Design the cover that holds the release latch of a plug-on switch block. It sits near live contacts and must not feed a fire. Distances run forward from the housing's front face, on the spigot's axis, seen from the front.

- Spigot: 20 mm, with a 17.6 mm groove from 6.6 to 9.7 mm. A 22 mm thread starts at 11.6 mm.
- Latch: from 4 to 9.5 mm, sliding 1.6 mm along a line 15° above nine o'clock. Its 10 mm tab sticks out there; its 13 mm shoulders rest 16.6 mm from the axis. Opposite, a 7 mm tail ends at 15 mm, and a 3.6 mm spring pushes from 16.6 mm.
- Housing: a front face of 42 x 30.4 mm, with a 25.2 mm round socket up to 3.8 mm. Three 5 mm recesses, 5 mm deep with 2.4 mm through-holes, lie 16.8 mm sideways and 11 mm up or down: both lower corners and upper right.

A wire pull puts about 240 N sideways on the spigot here. Yearly need: 100,000.

The cover guides and stops the latch, and it is the front bearing of the block on its spigot. Flame-retardant glass-filled nylon suits a stiff part close to live contacts. It is injection moulded.

The bore is 20.2 mm. Its straight part is 1.2 mm long, so 240 N gives 240 / (20 x 1.2) = 10 MPa. The inner edge is chamfered, because it would otherwise catch in the spigot's groove as the block is pulled off.

The hollow's walls stop the latch at both ends of its 1.6 mm travel. Two ribs, about 7.4 mm apart, guide its tail.

Three 4.8 mm bosses stand in the housing's recesses and take the side load. Screws enter their 1.7 mm pilot holes from behind, so none shows in front. A fourth boss, at upper left, would cut into the tab's opening by about 1.4 mm.

The front wall is 1.9 mm thick and ends 0.1 mm short of the thread. Hollow and tab opening are open at the back. Fully round, the lower left and upper right bosses would overhang the hollow by 0.3 mm, and this undercut would trap the core. All three bosses are therefore cut back to the radius of the hollow's wall, 18 mm from the axis; that leaves 1.2 mm beside their pilot holes, and no slide is needed.

The part in CadQuery (millimetres):

```python
"""Coupling cover. z runs rearward and y down; the housing's front face is at z = -13.5."""

import math

import cadquery as cq

DRAFT = 0.5
PLAY = 0.2  # a side, between mouldings that run on each other
FIT = 0.1  # a side, between mouldings that nest
WALL = 1.5
RIB = 1.2
SPIGOT_D = 20
LEAD_IN = 0.7
BLOCK_W = 42
HOUSING_H, HOUSING_Z = 30.4, -13.5
COVER_H, COVER_Z, RAIL_W, DRUM_R, DRUM_Z = 28, -15.2, 2.5, 19.5, -25
COVER_SCREWS = ((-16.8, 11), (16.8, 11), (16.8, -11))
DIMPLE_AT, DIMPLE_D = (-16.9, -12), 2.2
BOSS_D = 4.8
BOSS_END = -8.5
COVER_PILOT_D = 1.7
LATCH_ANGLE = 195
LATCH_R = 25.2
LATCH_W = 10
LATCH_Z = -23
TAIL_W = 7
LATCH_STOP = 16.6
LATCH_GUIDE_L = 3.3


def level(z):
    return cq.Workplane("XY", origin=(0, 0, z))


def latch_room():
    """The hollow of the cover, with the latch's guides and stops."""
    floor_z = LATCH_Z - FIT
    depth = HOUSING_Z - floor_z
    lean = depth * math.tan(math.radians(DRAFT))
    turn = (0, 0, LATCH_ANGLE)

    sides = level(HOUSING_Z).rect(BLOCK_W, COVER_H - 2 * RIB).extrude(-depth, taper=DRAFT)
    stops = (
        level(HOUSING_Z)
        .transformed(rotate=turn)
        .rect(2 * LATCH_STOP + FIT, BLOCK_W)
        .extrude(-depth, taper=DRAFT)
    )
    latch = (
        level(HOUSING_Z)
        .transformed(rotate=turn)
        .center(LATCH_R / 2, 0)
        .rect(LATCH_R, LATCH_W + 2.5 * PLAY)
        .extrude(-depth, taper=DRAFT)
    )
    # The guides are widest at the floor
    guides = (
        level(floor_z)
        .transformed(rotate=turn)
        .center(-LATCH_STOP, 0)
        .rarray(1, TAIL_W + RIB + 2.5 * PLAY, 1, 2)
        .rect(2 * (LATCH_GUIDE_L + lean), RIB + 2 * lean)
        .extrude(depth, taper=DRAFT)
    )
    return (
        level(HOUSING_Z)
        .circle(DRUM_R - WALL)
        .extrude(-depth, taper=DRAFT)
        .intersect(sides)
        .intersect(stops)
        .union(latch)
        .cut(guides)
    )


rails = (
    cq.Sketch()
    .rarray(BLOCK_W - RAIL_W - 2 * PLAY, 1, 2, 1)
    .rect(RAIL_W, HOUSING_H - 2 * PLAY)
    .reset()
    .vertices()
    .fillet(0.9)
)
cover = (
    level(HOUSING_Z)
    .rect(BLOCK_W - RAIL_W, COVER_H)
    .extrude(COVER_Z - HOUSING_Z, taper=1)
    .union(level(HOUSING_Z).placeSketch(rails).extrude(COVER_Z - HOUSING_Z, taper=1))
    .faces("<Z")
    .edges()
    .fillet(0.5)
)

drum = (
    level(HOUSING_Z)
    .circle(DRUM_R)
    .extrude(DRUM_Z - HOUSING_Z, taper=1)
    .intersect(level(HOUSING_Z).rect(BLOCK_W, COVER_H).extrude(DRUM_Z - HOUSING_Z, taper=1))
)
cover = cover.union(drum).cut(latch_room())

# The bore's inner edge is chamfered to ride over the spigot's groove
cover = (
    cover.copyWorkplane(level(LATCH_Z - FIT))
    .pushPoints([(0, 0)])
    .cskHole(SPIGOT_D + 2 * FIT, SPIGOT_D + 2 * LEAD_IN, 80)
)

cover = cover.cut(
    level(COVER_Z).pushPoints([DIMPLE_AT]).circle(DIMPLE_D / 2).extrude(0.8, both=True)
)

bosses = (
    level(HOUSING_Z)
    .pushPoints(COVER_SCREWS)
    .circle(BOSS_D / 2)
    .extrude(BOSS_END - HOUSING_Z, taper=1)
    # Cut back to the radius of the hollow's wall, so that the core comes out
    .cut(level(HOUSING_Z).circle(DRUM_R - WALL).extrude(-HOUSING_Z, taper=-DRAFT))
)
pilots = (
    level(BOSS_END)
    .pushPoints(COVER_SCREWS)
    .circle(COVER_PILOT_D / 2)
    .extrude(COVER_Z + 0.8 - BOSS_END)
)
cover = cover.union(bosses).cut(pilots)

result = cover
```
